A piezo bender, 18 mm long, 9.6 wide and 0.65 thick, hangs upright from a slide and swings an arm. The holder joins the two. Datum: the slide's mounting face (z = 0, down negative) and the bender's middle plane (x = 0, outward positive).

- The bender's top edge is at z = −6.5. Only its upper 4.5 mm may be held; the 10 mm below must bend freely.
- Three solder tabs lie on its inner face, within 2.5 mm of the top edge. They must stay reachable.
- The slide reaches from x = −1 to 14 and is 15 mm wide. It has M2.5 threads at x = 8, y = ±4.5, and 2.53 mm bores, 3 mm deep, at x = 4.5 and 8.5, y = 0.
- Seven leads in a flat sleeve, 2.9 mm wide, need a surface at x = −1.7 near the slide.
- Worst moment from the bender: 17 mN m.
- The bender must come out square and at a repeatable height.
- Indoor use; 20 holders a year.

The bender is brittle and its free length sets its stroke, so it is bonded, not squeezed. Its outer face lies on a foot 2.5 mm high. The bond's section modulus is 9.6 × 2.5² / 6 = 10 mm³, so 17 mN m makes 1.7 MPa, low for epoxy. The inner face with its tabs stays open.

Two shoulders 9.85 mm apart locate the bender sideways. A ledge 9 mm wide stops its top edge at z = −6.5, which sets height and squareness together. Between ledge and foot the holder is relieved.

The flange takes two M2.5 screws from below through 2.9 mm holes. Two dowels, pressed into 2.48 mm holes, carry the alignment. A lip at x = −1.7 takes the lead sleeve.

It is milled from 6061 bar in three set-ups, which leaves the steps' corners sharp where the bender's square edges sit.

The model, in build123d:

```python
"""Holder. Top face on z = 0. The bender is bonded into the foot's seat, with its top against the ledge in the relief."""

from build123d import *

BENDER_W = 9.6
BENDER_T = 0.65
SEAT_W = BENDER_W + 0.25  # between the two flanks that take the bender
LEAD_IN = 0.3
HOLDER_W, HOLDER_H = 13.5, 11
HOLDER_ABOVE = 6.5  # its top, above the bender's
LIP_IN, LIP_H = 1.7, 2
RELIEF_BACK, FOOT_H = 2.3, 2.5
SHOULDER_H = 0.6  # of the seat's flanks and of the ledge, over the face to which the bender is bonded
LEDGE_W, LEDGE_H = 9, 1.5  # the bender's top butts against it, which sets its height and squares it
WEB_OUT, FLANGE_OUT, FLANGE_H = 5.5, 11, 6.5
HOLDER_SCREW_AT = 8
HOLDER_SCREW_PITCH = 9
DOWEL_D, DOWEL_L, DOWEL_PROUD, DOWEL_AT = 2.5, 6, 2.5, (4.5, 8.5)
DOWEL_TIGHT = 0.02
DOWEL_HOLE_D, DOWEL_HOLE_DEPTH = DOWEL_D - DOWEL_TIGHT, DOWEL_L - DOWEL_PROUD + 1
M2_5_CLEAR = 2.9
FACE = BENDER_T / 2
INWARD = (Align.MAX, Align.CENTER)


def row(count, pitch):
    return [(k - (count - 1) / 2) * pitch for k in range(count)]


foot_top, shoulder = FOOT_H - HOLDER_H, FACE - SHOULDER_H
with BuildPart() as holder:
    with BuildSketch(Plane.XZ):
        Polygon(
            (-LIP_IN, 0), (-LIP_IN, -LIP_H), (RELIEF_BACK, -LIP_H), (RELIEF_BACK, foot_top), (shoulder, foot_top), (shoulder, -HOLDER_H),
            (WEB_OUT, -HOLDER_H), (WEB_OUT, -FLANGE_H), (FLANGE_OUT, -FLANGE_H), (FLANGE_OUT, 0), align=None,
        )
    extrude(amount=HOLDER_W / 2, both=True)
    with BuildSketch(Plane.XY.offset(foot_top)):
        with Locations((FACE, 0)):
            Rectangle(SHOULDER_H, SEAT_W, align=INWARD)
    extrude(amount=-FOOT_H, mode=Mode.SUBTRACT)
    chamfer(holder.edges().filter_by(Axis.Z).filter_by_position(Axis.X, shoulder - 0.01, shoulder + 0.01).sort_by(Axis.Y)[1:3], LEAD_IN)
    with BuildSketch(Plane.XY.offset(-HOLDER_ABOVE)):
        with Locations((RELIEF_BACK, 0)):
            Rectangle(RELIEF_BACK - shoulder, LEDGE_W, align=INWARD)
    extrude(amount=LEDGE_H)
    with Locations(*[(HOLDER_SCREW_AT, y) for y in row(2, HOLDER_SCREW_PITCH)]):
        CounterSinkHole(M2_5_CLEAR / 2, M2_5_CLEAR / 2 + LEAD_IN, counter_sink_angle=90)
    with Locations(*[(x, 0) for x in DOWEL_AT]):
        CounterSinkHole(DOWEL_HOLE_D / 2, DOWEL_D / 2 + LEAD_IN, DOWEL_HOLE_DEPTH, counter_sink_angle=90)

result = holder.part
```
